- We need 40 a year of the raised door seat for a vacuum test box. Items 250 mm wide and 320 mm high pass through it.
- Datum: centre of the doorway on the wall's outer face; x to the front, y up, z outwards.
- Wall: 8 mm 304 plate, opening 312.4 x 372.4 mm, corners R16. Welding pulls it out of flat.
- Door: lands at z = 36. Its 7 mm seal runs on a 320 x 380 mm line, corners R20, and needs a seat flat within 0.2 mm.
- Front side, x = 170: two latch hooks, M4 screws at y = ±92, z = 8 and 26.
- Rear side, x = -170: four hinge blocks, M5 screws at y = ±69.25 and ±126.75, z = 11 and 27.
- Loads: 0.101 MPa from outside; 12.3 kN from the door under vacuum; up to 2,200 N per hook and up to about 370 N per hinge, when the open door is shoved against its stop at a corner.
- 5 to 60 °C, wiped with alcohol.

The door needs a flat seat that the welded wall cannot give, and hinges and latches need metal to screw into. I make the collar as one ring of 304, cut from 40 mm plate and milled. Four bars would put weld seams across the sealing face. The finished ring is 38 mm deep with its spigot, which leaves stock to face the seat after welding.

The walls are 20 mm thick. Screw holes are drilled 13.5 mm deep and stay blind with 6.5 mm of metal behind them, so no screw is a leak path. Air on the long side bends it to about 0.101 × 380² / (2 × 20²) = 18 MPa.

The mouth is 300 x 360 mm, 25 mm clear of the item at each side and 20 mm above and below. Its R10 corners share their centres with the seal's R20, so 10 mm of seat lies inside the seal line all round.

A spigot of 312 x 372 mm, 2 mm long, centres the ring in the wall for welding.

The part in build123d (millimetres):

```python
"""Collar. One ring, so that no seam crosses the door's seat on its outer face, z = 36."""

from build123d import *

CUBE = 430
OUT = CUBE / 2
COLLAR_W, COLLAR_H, COLLAR_L, COLLAR_R = 340, 400, 36, 3
COLLAR_T = 20
MOUTH_W, MOUTH_H = COLLAR_W - 2 * COLLAR_T, COLLAR_H - 2 * COLLAR_T
MOUTH_R, SPIGOT_T, SPIGOT_L = 10, 6, 2  # the spigot locates the collar in the wall
SPIGOT = (MOUTH_W + 2 * SPIGOT_T, MOUTH_H + 2 * SPIGOT_T, MOUTH_R + SPIGOT_T)
DOOR_T = 22
DOOR_GAP = 1  # as latched; vacuum closes it
DOOR_X = -(CUBE / 2 + COLLAR_L + DOOR_GAP + DOOR_T)  # outer face
HINGE_Z = 98
KNUCKLE = 16
LEAF_W = 42
LEAF_T = 7
EYE = KNUCKLE / 2
HINGE_X = DOOR_X - LEAF_T + EYE
THRUST_T, END_PLAY = 0.5, 0.5
BLOCK_T = 14
BLOCK_SCREWS = (31, 47)
BLOCK_Z = (LEAF_W + END_PLAY + BLOCK_T) / 2 + THRUST_T
LATCH_Z = 92
PIVOT_H = 8
BAIL_REACH = 49
HOOK_X = DOOR_X - PIVOT_H + BAIL_REACH
HOOK_SCREWS = (-8, 10)
DOWN = (Align.CENTER, Align.CENTER, Align.MAX)
TAPS = {4: (3.3, 0.7), 5: (4.2, 0.8), 6: (5, 1)}  # core drill, pitch
TAP_DEPTH, TAP_DRILLED = 11, 13.5  # blind, in door and collar


def tapped_hole(d):
    with BuildPart(mode=Mode.PRIVATE) as hole:
        Cylinder(d / 2, TAP_DEPTH, align=DOWN)
        Cylinder(TAPS[d][0] / 2, TAP_DRILLED, align=DOWN)
    return hole.part


HOOK_HOLES = [(COLLAR_W / 2, s * LATCH_Z, -OUT - HOOK_X - x) for s in (-1, 1) for x in HOOK_SCREWS]
BLOCK_HOLES = [(-COLLAR_W / 2, s * HINGE_Z + t * BLOCK_Z, -OUT - HINGE_X - x)
               for s in (-1, 1) for t in (-1, 1) for x in BLOCK_SCREWS]

with BuildPart() as part:
    for outline, length in (((COLLAR_W, COLLAR_H, COLLAR_R), COLLAR_L), (SPIGOT, -SPIGOT_L)):
        with BuildSketch():
            RectangleRounded(*outline)
            RectangleRounded(MOUTH_W, MOUTH_H, MOUTH_R, mode=Mode.SUBTRACT)
        extrude(amount=length)
    for holes, d in ((HOOK_HOLES, 4), (BLOCK_HOLES, 5)):
        with Locations(*[Plane(at, z_dir=(at[0], 0, 0)) for at in holes]):
            add(tapped_hole(d), mode=Mode.SUBTRACT)

result = part.part
```
